- An insulating sheet between the earthed steel back of a 480 V switch and the live parts in its plastic base. It also closes the plug-in window around a jaw insulator. Test: 2,200 V for 60 s.
- Datum: its own M5 fixing thread in the back; (y,z) in mm, y toward the handle, z up.
- Window: (-47.5,36), (56.5,36), (56.5,107), (28.5,135), (-47.5,135).
- Insulator's nose, which passes through: (-26.5,37.5), (29.5,37.5), (41,47), (41,112), (37,112), (37,118), (33.5,118), (33.5,113), (1.5,113), (1.5,121), (-44,121), (-44,69), (-30,69), (-30,65.5), (-26.5,65.5).
- The base covers y -98.5 to 73.7, z -55 to 138. Its M5 screws pass at (67.5,90), (-67.5,90), (22.5,-48), (-76.5,-48).
- A steel finger needs a free opening, y 49.5 to 65.5, z 129 to 142.
- 1 mm is left between back and base. 3,000 a year, indoors.

With 1 mm of room and no load but clamping, a flat sheet is enough. Vulcanised fibre insulates, does not melt, and is cut in one stroke by a steel-rule die, which is cheap enough for 3,000 a year. A moulded plate this thin and 198 mm high would need a costly tool and might warp.

- **Outline.** 179 x 198 mm. It overlaps the window by at least 5 mm all round. Except at the finger's corner, it also reaches at least 2 mm past the base's edges, so the base stands on fibre, not on steel.
- **Finger corner.** One corner is stepped back and stays 4 mm below and 2 mm beside the finger's opening.
- **Central opening.** It follows the insulator's nose with 1 mm to spare. That lets the nose through without forcing, and leaves no gap that a finger could enter.
- **Holes.** Five of 5.5 mm for M5. The middle one holds the sheet in place until the base is screwed down over it.

The part in OpenSCAD (millimetres):

```openscad
// Window barrier. Places are measured from the box's origin; the datum, the sheet's own fixing thread, is at LINER_SCREW.

$fn = 96;

CENTRE = 20.5;  // y of the middle pole
BASE_SCREWS = [[CENTRE + 67.5, 383], [CENTRE - 67.5, 383], [43, 245], [-56, 245]];
LINER_SCREW = [CENTRE, 293];
M5_CLEAR = 5.5;
LINER_T = 1;
GRID = [[-6, 330.5], [50, 330.5], [61.5, 340], [61.5, 405], [57.5, 405], [57.5, 411], [54, 411], [54, 406],
        [22, 406], [22, 414], [-23.5, 414], [-23.5, 362], [-9.5, 362], [-9.5, 358.5], [-6, 358.5]];
CORNER_R = 3;

// Quarter circle about a centre, counterclockwise from angle start.
function arc(centre, r, start) =
    [for (i = [0 : $fn / 4]) centre + r * [cos(start + i * 360 / $fn), sin(start + i * 360 / $fn)]];

module outline() {
    r = CORNER_R;
    polygon(concat(
        arc([-82 + r, 235 + r], r, 180),
        arc([97 - r, 235 + r], r, 270),
        [[97, 394], [84, 394], [84, 418], [68, 418]],
        arc([68 - r, 433 - r], r, 0),
        arc([-82 + r, 433 - r], r, 90)
    ));
}

module liner() {
    linear_extrude(LINER_T)
        difference() {
            outline();
            offset(delta = 1) polygon(GRID);  // the jaws pass through
            for (p = concat(BASE_SCREWS, [LINER_SCREW]))
                translate(p) circle(d = M5_CLEAR);
        }
}

liner();
```
